A satellite receiver stands on a thin rod above an aircraft's top plate. The rod needs a base.

Take the midpoint between the two fixing screws, on the plate's upper face, as datum, with x outward.

- Fixings: two M3 x 10 button-head screws at y ±10 mm, heads 5.7 mm across. They pass the 1.5 mm plate into metal threaded 8 mm deep.
- Rod: 4 mm, upright at the datum, removable with one key from outboard.
- Receiver: 30 g, centred 135 mm up. Allow 5 g sideways, so 1.5 N and 0.2 N m at the plate.
- A round housing of 63.5 mm radius stands on the same plate, its centre at x -74 mm. The base must not touch it.
- When the arm below folds, the two tails of its hinge swing up through the plate, just outboard of the datum, with their inner faces at y ±13.85 mm. The base must not touch them either.
- Outdoor use; 400 a year.

The base is round about the rod, so it is turned from 6061-T6, and its sides are milled afterwards. The sole is 27 mm across, to carry the screw heads and still stay 0.35 mm inside the hinge's tails. Left round, it would run into the housing, which comes within 10.5 mm of the datum. Flats 16 mm apart leave 2.5 mm there.

The body is 14 mm across, so the screw heads just clear it. At 2.5 mm thick, the sole lets the M3 x 10 screws reach 6 mm into the threads below.

A 4.1 mm bore holds the rod for 33 mm, which keeps it upright with little play. One M3 screw, 7 mm up on the outboard side, locks it through about 5 mm of thread. Above 21 mm the body tapers to 9 mm across, since the bending load falls with height.

The model, in CadQuery:

```python
"""Mast foot."""

import cadquery as cq

CLEAR = {2: 2.2, 3: 3.2}  # close clearance holes
FORK_SCREWS = [(-30, 10), (-30, -10)]
MAST_FLOOR = 3
MAST_BORE = 4.1
FOOT_D, FOOT_W, FOOT_T, FOOT_BODY, FOOT_H, FOOT_SET_Z = 27, 16, 2.5, 14, 36, 7

FOOT_PROFILE = [(FOOT_D / 2, 0), (FOOT_D / 2, FOOT_T), (FOOT_BODY / 2, FOOT_T), (FOOT_BODY / 2, 21), (4.5, FOOT_H - 1), (3.8, FOOT_H)]

foot = (
    cq.Workplane("XZ")
    .polyline([(0, 0), *FOOT_PROFILE, (0, FOOT_H)])
    .close()
    .revolve(360, (0, 0, 0), (0, 1, 0))
    .intersect(cq.Workplane("XY").box(FOOT_W, 2 * FOOT_D, 3 * FOOT_H))
)
foot = foot.cut(
    cq.Workplane("XY", origin=(0, 0, MAST_FLOOR)).circle(MAST_BORE / 2).extrude(FOOT_H)
)
foot = foot.cut(
    cq.Workplane("XY")
    .pushPoints([(0, y) for _, y in FORK_SCREWS])
    .circle(CLEAR[3] / 2)
    .extrude(FOOT_H)
)
foot = foot.cut(
    cq.Workplane("YZ", origin=(0, 0, FOOT_SET_Z)).circle(1.5).extrude(FOOT_BODY)  # M3
)

result = foot
```
